One half of a lockable arm joint, 20 a year, carries 455 N m from a friction pack into an 80 mm tube that is bored to 72 mm for 46 mm and ends 56 mm from the joint's axis. Along that axis, with zero in the pack's middle, it holds thirteen bronze discs of 75 mm with four tabs 15.96 mm wide, 60° and 120° to each side of the tube, in a pack 15.6 mm high with a 1 mm shim on its negative side; the other half begins at +7.8, but for a 52 mm hub that reaches through the discs to -7.2, a 15 mm wide spiral spring with a tang up to 4 mm thick winds round it from -37 to -22, cables pass at +26.8, and a 20 mm pin runs in two flanged bushes, 23 mm outside and 11.5 mm long. It serves two joints, of 90 to 180° and 72 to 162°, whose 6 mm stop dowel stands at 42.5 mm radius. On the side away from the fold, two M4 screws hold it in the tube, 14 and 32 mm from the tube's end, and a third holds a cover on its rim, 120° from the tube and at -14.4.

The torque enters at the tabs and leaves through the tube, so I mill plug, blade and disc basket from one block of 7075 and have no joint between them. The basket is 75.6 mm wide with 16 mm slots, which leaves the tabs 0.04 mm of play. It is cut in the same set-up as the bush seats, which are bored in one pass, so the pack runs true to the pin.

The neck's flanks open at 34° to each side and let the two links fold together. At its narrowest the neck is about 55 mm wide and 28.2 mm thick: 6 × 455,000 / (28.2 × 55²) = 32 MPa.

A 48 mm hub on the outer side carries the spring and is slotted for its tang. The plug is 71.8 mm across, 45 mm long and hollow, with a slot through its floor for the cables. Two dowel holes, 9° to each side, give both joints their range; each joint uses one.

CAD program (CadQuery, mm):

```python
"""Tongue. It floats on the pin and rests on the discs, so the joint has no end play to set."""

import math
import cadquery as cq

SHOULDER_RANGE = (90, 180)
ELBOW_RANGE = (72, 162)
TUBE_D, TUBE_END = 80, 56
PLUG_D = 71.8
PLUG_L = 45
FLANGE_D = 75
FLANGE_TOP = 46
CUP_D, CUP_FLAT, CUP_R, CUP_FLOOR, TUBE_SCREWS = 66, 54, 9, 60, (14, 32)
DISCS = 26
DISC_T = 0.6
DISC_D = 75
OUTER_BORE = 57
TABS = (60, 120, 240, 300)
TAB_WIDE = 16
PACK, BASKET, PACK_SHIM = DISCS * DISC_T / 2, DISC_D + 0.6, (60, 75, 1)  # DIN 988, chosen from 0.2 to 1.8 in steps of 0.1
TANG_SLOT, TANG_BEND, TANG_ENDS, TANG_ANGLE = 4.2, 4, (15, 53), 120
BLADE_D, BLADE_OUT, NECK_ANGLE, NECK_R = 88, 21, 34, 8.5
HUB_D, HUB_END, BUSH_RECESS = 48, 37.3, 1.7
PIVOT_BUSH = (20, 23, 11.5, 30, 1.5)  # bore, outside, length, flange, wall
STOP_DOWEL, STOP_R, STOP_DEEP = (6, 24), 42.5, 8.5
STOP_ANGLE = (SHOULDER_RANGE[0] - ELBOW_RANGE[0]) / 2  # the dowel stands so far to one side at the shoulder, and to the other at the elbow
WAY_X = 26.8
WAY_Y = 6.5
WAY_D = 10.5
SHUTTER_SCREW = 120
DRILL_POINT = 140


def blind_hole(d, depth, drill, drill_depth, lead=0):
    """A cutter for a blind hole that is drilled, then reamed or tapped; it runs down from the origin."""
    mouth = d / 2 + lead + 1 if lead else d / 2
    tip = drill / 2 / math.tan(math.radians(DRILL_POINT / 2))
    return (
        cq.Workplane("XZ")
        .polyline([
            (0, 1), (mouth, 1), (d / 2, -lead), (d / 2, -depth),
            (drill / 2, -depth), (drill / 2, -drill_depth), (0, -drill_depth - tip),
        ])
        .close()
        .revolve(360, (0, 0, 0), (0, 1, 0))
    )


def about_x(x, r, angle):
    """A point round a joint's axis; the angle runs from the link (-z) toward -y, away from the side on which the other link folds in."""
    a = math.radians(angle)
    return x, -r * math.sin(a), -r * math.cos(a)


def notch(angle, width, r, x0, x1):
    """A radial slot that runs out from r, between x0 and x1."""
    end = BLADE_D / 2 + 2
    return (
        cq.Workplane("YZ", origin=about_x(x0, (r + end) / 2, angle))
        .slot2D(end - r + width, width, -90 - angle)
        .extrude(x1 - x0)
    )


def plug():
    """The flange on which a tube seats, and the hollow plug that is bonded into it."""
    tip = -TUBE_END - PLUG_L
    cup = (
        cq.Workplane("XY", origin=(0, 0, tip))
        .circle(CUP_D / 2)
        .extrude(-CUP_FLOOR - tip)
        .intersect(cq.Workplane("XY").box(2 * CUP_D, CUP_FLAT, 4 * PLUG_D))
        .edges("|Z and (>Y or <Y)")
        .fillet(CUP_R)
    )
    return (
        cq.Workplane("XZ")
        .polyline([
            (0, tip), (PLUG_D / 2 - 1, tip), (PLUG_D / 2, tip + 1), (PLUG_D / 2, -TUBE_END),
            (FLANGE_D / 2, -TUBE_END), (FLANGE_D / 2, -FLANGE_TOP), (0, -FLANGE_TOP),
        ])
        .close()
        .revolve(360, (0, 0, 0), (0, 1, 0))
        .cut(cup)
    )


def blade_outline():
    """A disc on a neck whose flanks let the two links fold together."""
    reach = TUBE_END + PLUG_L
    flank = reach * math.tan(math.radians(NECK_ANGLE))
    side = cq.Workplane("YZ", origin=(-TUBE_D, 0, 0))
    neck = side.polyline([(0, 0), (-flank, -reach), (flank, -reach)]).close().extrude(2 * TUBE_D)
    return (
        side.circle(BLADE_D / 2)
        .extrude(2 * TUBE_D)
        .union(neck)
        .edges("|X")
        .filter(lambda e: -BLADE_D / 2 < e.Center().z < -1)
        .fillet(NECK_R)
    )


def cable_way():
    """Wide enough for the cables' plugs."""
    return (
        cq.Workplane("XY", origin=(WAY_X, 0, -CUP_FLOOR))
        .slot2D(2 * WAY_Y + WAY_D, WAY_D, 90)
        .extrude(CUP_FLOOR - FLANGE_TOP)
    )


def half_joint(x0, x1):
    """A plug with a blade between x0 and x1."""
    blade = (
        cq.Workplane("XY")
        .box(x1 - x0, 2 * BLADE_D, FLANGE_TOP + BLADE_D, centered=(False, True, False))
        .translate((x0, 0, -FLANGE_TOP))
    )
    return plug().union(blade).intersect(blade_outline()).cut(cable_way())


def spring_hub():
    """The tongue's hub, round which the balance spring's first coil lies, with the slot for its tang."""
    return (
        cq.Workplane("YZ", origin=(-HUB_END, 0, 0))
        .circle(HUB_D / 2)
        .extrude(HUB_END - BLADE_OUT)
        .cut(notch(0, TANG_SLOT, TANG_ENDS[0], -HUB_END, -BLADE_OUT))
        .edges("|X")
        .edges("<Z")
        .fillet(TANG_BEND)
        .rotate((0, 0, 0), (1, 0, 0), -TANG_ANGLE)
    )


def basket():
    """The room in the tongue for the discs and their tabs."""
    room = cq.Workplane("YZ", origin=(BASKET_FLOOR, 0, 0)).circle(BASKET / 2).extrude(PACK - BASKET_FLOOR)
    for angle in TABS:
        room = room.union(notch(angle, TAB_WIDE, OUTER_BORE / 2, BASKET_FLOOR, PACK))
    return room


def pivot_bore():
    """The bushes' seat with its lead-ins, and the recess for a bush's flange."""
    r, recess = PIVOT_BUSH[1] / 2, (PIVOT_BUSH[3] + 1) / 2
    start = -PACK - BUSH_RECESS
    return (
        cq.Workplane("XY")
        .polyline([
            (-PACK, 0), (-PACK, recess), (start, recess), (start, r + 1), (start - 1, r),
            (-HUB_END + 1, r), (-HUB_END, r + 1), (-HUB_END, 0),
        ])
        .close()
        .revolve(360, (0, 0, 0), (1, 0, 0))
    )


SHUTTER_X = -(PACK + BLADE_OUT) / 2
STOP_DOWEL_X, BASKET_FLOOR = PACK + STOP_DEEP - 0.5 - STOP_DOWEL[1], -PACK - PACK_SHIM[2]

tongue = (
    half_joint(-BLADE_OUT, PACK - DISC_T)
    .cut(basket())
    .union(spring_hub())
    .cut(pivot_bore())
)

# Reamed under size, to grip an m6 dowel pin.
dowel_depth = PACK - DISC_T - STOP_DOWEL_X
dowel_seat = blind_hole(STOP_DOWEL[0] - 0.02, dowel_depth, 5.8, dowel_depth + 0.8, lead=0.3).rotate((0, 0, 0), (0, 1, 0), 90)
for angle in (-STOP_ANGLE, STOP_ANGLE):
    tongue = tongue.cut(dowel_seat.translate(about_x(PACK - DISC_T, STOP_R, angle)))

# M4 for the shutter
shutter_hole = (
    blind_hole(4, 9, 3.3, 9 + 3 * 0.7)
    .translate((SHUTTER_X, 0, BLADE_D / 2))
    .rotate((0, 0, 0), (1, 0, 0), 180 - SHUTTER_SCREW)
)
tongue = tongue.cut(shutter_hole)

# M4 for the tube, through one wall of the plug
tube_holes = (
    cq.Workplane("XZ")
    .pushPoints([(0, -TUBE_END - s) for s in TUBE_SCREWS])
    .circle(4 / 2)
    .extrude(PLUG_D)
)
tongue = tongue.cut(tube_holes)

result = tongue
```
